The link between a robot's forearm joint and its wrist. Measure forward from the rear joint face.

- Rear neighbour: 92 mm bore, eight M6 threads on a 111 mm circle starting 22.5° from the top, and a 5 mm dowel 55 mm above the axis.
- Front neighbour, at 298 mm: 84 mm bore, 7 mm deep, eight M5 threads on a 101 mm circle starting 22.5° from the top, and a 4 mm dowel 50 mm below the axis.
- Both sets of threads open toward this part, and the wrist must come off with the rest in place.
- Four cables run inside, held by a rubber plug made for a 74 mm bore.
- Load at the rear: up to 650 N m bending and 208 N m torque.
- It enters narrow frames: nothing beyond 140 mm across.
- Light, since the arm lifts it. Welding spatter; 400 a year.

The screws must go in from the outside, so the part is a tube with a flange at each end. Turning that from solid bar would waste most of the metal. It is sand cast in A356 round a core, heat treated to T6 and turned at the flanges.

The plug sets the 74 mm bore, and a 7 mm wall makes the outside 88 mm. At 650 N m the tube sees 650,000 / 33,400 = 19 MPa, so strength would allow less. The thickness gives stiffness and lets the sand casting fill.

The rear flange is 128 × 14 mm and the front one 112 × 10 mm, each just wide enough for its screw circle. Just ahead of the rear flange the tube swells to 98 mm, to lead the bending in gently. That still leaves 1.5 mm beside the M6 heads.

A 6 mm pilot at each end centres the joint, and the dowel holes set the angle.

Each end of the bore has a 1 mm chamfer. The four cables are pulled through it and run close to the front edge, and a sharp end could cut them.

The part in FreeCAD (millimetres):

```python
"""Forearm tube. Its axis is z, with the front end up and the brief's top toward y; the rear joint face lies at z = 236."""

import math
import FreeCAD as App
import Part
from FreeCAD import Vector


def polar(radius, angle):
    return radius * math.cos(math.radians(angle)), radius * math.sin(math.radians(angle))


def ring(diameter, count, start=0):
    return [polar(diameter / 2, start + 360 * k / count) for k in range(count)]


CLEARANCE = {3: 3.4, 4: 4.5, 5: 5.5, 6: 6.6, 8: 9, 10: 11, 12: 13.5, 16: 17.5}
LEAD = 0.8
EDGE_BREAK = 0.4  # chamfer on the cut edges that a hand meets
FIT = 0.04  # what a spigot is smaller than its seat


def drill(spots, d, z, depth):
    """Cylinders that stand on the height z."""
    return [Part.makeCylinder(d / 2, depth, Vector(x, y, z)) for x, y in spots]


def turned(profile):
    """Revolves (radius, height) points about the z axis."""
    points = [Vector(r, 0, z) for r, z in profile]
    face = Part.Face(Part.makePolygon(points + points[:1]))
    return face.revolve(Vector(0, 0, 0), Vector(0, 0, 1), 360)


def rod(steps, chamfers=(LEAD, LEAD)):
    """The outside of a turned piece, from (diameter, from, to) steps, with a chamfer at each end."""
    points = [p for d, a, b in steps for p in ((d / 2, a), (d / 2, b))]
    (r0, z0), (r1, z1), (c0, c1) = points[0], points[-1], chamfers
    return [*([(r0 - c0, z0), (r0, z0 + c0)] if c0 else points[:1]), *points[1:-1], *([(r1, z1 - c1), (r1 - c1, z1)] if c1 else points[-1:])]


def hole(steps, chamfers=(LEAD, LEAD)):
    """The inside of a turned piece, likewise."""
    points = [p for d, a, b in steps for p in ((d / 2, a), (d / 2, b))]
    (r0, z0), (r1, z1), (c0, c1) = points[0], points[-1], chamfers
    return [*([(r0 + c0, z0), (r0, z0 + c0)] if c0 else points[:1]), *points[1:-1], *([(r1, z1 - c1), (r1 + c1, z1)] if c1 else points[-1:])]


FOREARM = 720
COLLAR_X = 236
COLLAR_CUP = 92
BLOCK_REAR = -186
TUBE_END = FOREARM + BLOCK_REAR
TUBE_D, TUBE_BORE, TUBE_FLANGES, TUBE_PILOT = 88, 74, ((128, 14), (112, 10)), (84, 6)
TUBE_FLARE = (98, 5, 22)  # where the tube swells into its rear flange: diameter, straight length, whole length
TUBE_BOLTS, TUBE_PIN = (ring(111, 8, 22.5), 6), ((0, 55), 5, 14)  # places and diameter of the screws; place, diameter, length of the dowel that clocks the joint
FORK_BOLTS, FORK_PIN = (ring(101, 8, 22.5), 5), ((0, -50), 4, 10)
TUBE_SEATS = (COLLAR_X + TUBE_FLANGES[0][1], TUBE_END - TUBE_FLANGES[1][1])  # where the screw heads bear on the two flanges
TUBE_OUT = [*rod([(COLLAR_CUP - FIT, COLLAR_X - TUBE_PILOT[1], COLLAR_X)], (LEAD, 0)),
            *rod([(TUBE_FLANGES[0][0], COLLAR_X, TUBE_SEATS[0])], (EDGE_BREAK, EDGE_BREAK)),
            *rod([(TUBE_FLARE[0], TUBE_SEATS[0], TUBE_SEATS[0] + TUBE_FLARE[1]), (TUBE_D, TUBE_SEATS[0] + TUBE_FLARE[2], TUBE_SEATS[1])], (0, 0)),
            *rod([(TUBE_FLANGES[1][0], TUBE_SEATS[1], TUBE_END)], (EDGE_BREAK, EDGE_BREAK)),
            *rod([(TUBE_PILOT[0] - FIT, TUBE_END, TUBE_END + TUBE_PILOT[1])], (0, LEAD))]
TUBE_IN = hole([(TUBE_BORE, COLLAR_X - TUBE_PILOT[1], TUBE_END + TUBE_PILOT[1])], (1, 1))  # chamfered, so that the ends don't cut the cables

forearm = turned([*TUBE_OUT, *reversed(TUBE_IN)])

spots, d = TUBE_BOLTS
holes = drill(spots, CLEARANCE[d], COLLAR_X, TUBE_FLANGES[0][1])
spot, d, length = TUBE_PIN
holes += drill([spot], d, COLLAR_X, length / 2 + 2)

spots, d = FORK_BOLTS
holes += drill(spots, CLEARANCE[d], TUBE_SEATS[1], TUBE_FLANGES[1][1])
spot, d, length = FORK_PIN
holes += drill([spot], d, TUBE_END - (length / 2 + 2), length / 2 + 2)

result = forearm.cut(holes)
Part.show(result)
```
